While two punches press springs into a plastic moulding, a sprung pad beside them keeps the moulding down. It then holds it back as the punches rise. Design the pad's body.

- It hangs on two shoulder screws, 18 mm apart in a line from front to rear. Each has a 6 mm shoulder that ends on the pad's top, and an M5 thread 9.5 mm long below it.
- Round each shoulder stand a compression spring, 11 mm outside, and an 8 mm stop sleeve. Both rest on the pad.
- Normal force: 51 N in all. If a moulding sits too high, the sleeves bottom and the press's full 754 N arrives.
- A 2 mm rubber sheet is stuck to the underside.
- The moulding's flat top is 36 mm from front to rear. The nearest spring well begins 11 mm from the screws' line.
- 10 a year.

The springs set the outline. An 11 mm spring needs a top at least that wide, so the pad is 12 mm wide. Two of them 18 mm apart cover 29 mm, so it is 32 mm long. That stays on the moulding's 36 mm flat, and the pad's edge is 5 mm from the well.

It is 12 mm thick. The 9.5 mm threads then have their full length in steel and end short of the rubber. Both M5 holes are tapped right through, which is simpler than a blind thread.

In normal use the moulding sees 51 N on about 370 mm², or 0.14 MPa. If the sleeves bottom, 754 N gives 2 MPa, still low for a plastic part.

The body is C45, milled from both sides and zinc plated. Its corners have a 4 mm radius, and the rubber is cut to the same outline.

CAD program (build123d, mm):

```python
"""Hold-down pad."""

from dataclasses import dataclass
from build123d import *

PITCH = {4: 0.7, 5: 0.8, 6: 1.0, 8: 1.25, 12: 1.75}  # ISO 261 coarse
CLEARANCE = {4: 4.5, 5: 5.5, 6: 6.6, 8: 9.0}  # ISO 273 medium
COUNTERBORE = {4: 8.0, 5: 10.0, 6: 11.0, 8: 15.0}  # DIN 974-1
COUNTERSINK = {4: 9.2}  # for ISO 10642
LEAD_IN = 0.5  # chamfer at the mouth of every reamed or bored seat
REAM_STOCK, REAM_ROOM = 0.2, 1.5  # the drill under a reamer: smaller by, deeper by
TAP_ROOM = 3  # pitches of core hole under a blind thread
WAY = {"+X": (1, 0, 0), "-X": (-1, 0, 0), "+Y": (0, 1, 0), "-Y": (0, -1, 0), "+Z": (0, 0, 1), "-Z": (0, 0, -1)}


@dataclass
class Holes:
    """One line of a piece's hole table. kind: drilled, milled, reamed, bored, tapped, screw or countersunk (for the last three, d is the thread)."""

    kind: str
    side: str  # the face that they open on
    at: list  # their mouths
    d: float
    deep: float
    through: bool = False
    sunk: float = 0  # depth of a screw's counterbore
    fine: float = 0  # a fine pitch

    @property
    def pitch(self):
        return self.fine or PITCH[self.d]

    @property
    def core(self):
        return round(self.d - self.pitch + 0.001, 1)

    @property
    def pilot(self):
        return round(self.d - REAM_STOCK, 1)


HOLD_Y = 9
HOLD_PAD_W = 12
HOLD_PAD_L = 32
HOLD_PAD_T = 12
HOLD_PAD_R = 4


def facing(point, way, x_way=None):
    """A place whose z points the named way."""
    return Plane(origin=point, z_dir=WAY[way], x_dir=WAY[x_way or ("+Y" if "X" in way else "+X")]).location


def disc(d, z0, z1, mode=Mode.ADD):
    """A cylinder about z between two heights."""
    with Locations((0, 0, (z0 + z1) / 2)):
        Cylinder(d / 2, z1 - z0, mode=mode)


def countersink(d):
    """A 90 degree cone, d across at z = 0."""
    Cone(0, d / 2, d / 2, align=(Align.CENTER, Align.CENTER, Align.MAX), mode=Mode.SUBTRACT)


def rounded(xs, ys, r, z=0):
    """A rectangle with round corners between two values on x and y."""
    with BuildSketch(Plane.XY.offset(z)) as sketch:
        with Locations((sum(xs) / 2, sum(ys) / 2)):
            RectangleRounded(xs[1] - xs[0], ys[1] - ys[0], r)
    return sketch.sketch


def both(half):
    return -half, half


def cut_holes(table):
    """Cuts a hole table into the piece that is being built. Threads are plain, at the major diameter."""
    for h in table:
        with Locations(*[facing(p, h.side) for p in h.at]):
            disc(CLEARANCE[h.d] if h.kind in ("screw", "countersunk") else h.d, -h.deep, 0, Mode.SUBTRACT)
            if h.sunk:
                disc(COUNTERBORE[h.d], -h.sunk, 0, Mode.SUBTRACT)
            if h.kind == "countersunk":
                countersink(COUNTERSINK[h.d])
            if h.kind in ("reamed", "bored"):
                countersink(h.d + 2 * LEAD_IN)
            if h.kind == "tapped" and not h.through:
                disc(h.core, -h.deep - TAP_ROOM * h.pitch, 0, Mode.SUBTRACT)
            if h.kind == "reamed" and not h.through:
                disc(h.pilot, -h.deep - REAM_ROOM, 0, Mode.SUBTRACT)


HOLD_PAD_HOLES = [Holes("tapped", "+Z", [(0, y, HOLD_PAD_T) for y in both(HOLD_Y)], 5, HOLD_PAD_T, through=True)]
HOLD_PAD_OUTLINE = both(HOLD_PAD_W / 2), both(HOLD_PAD_L / 2), HOLD_PAD_R

with BuildPart() as piece:
    extrude(rounded(*HOLD_PAD_OUTLINE), HOLD_PAD_T)
    cut_holes(HOLD_PAD_HOLES)

result = piece.part
```
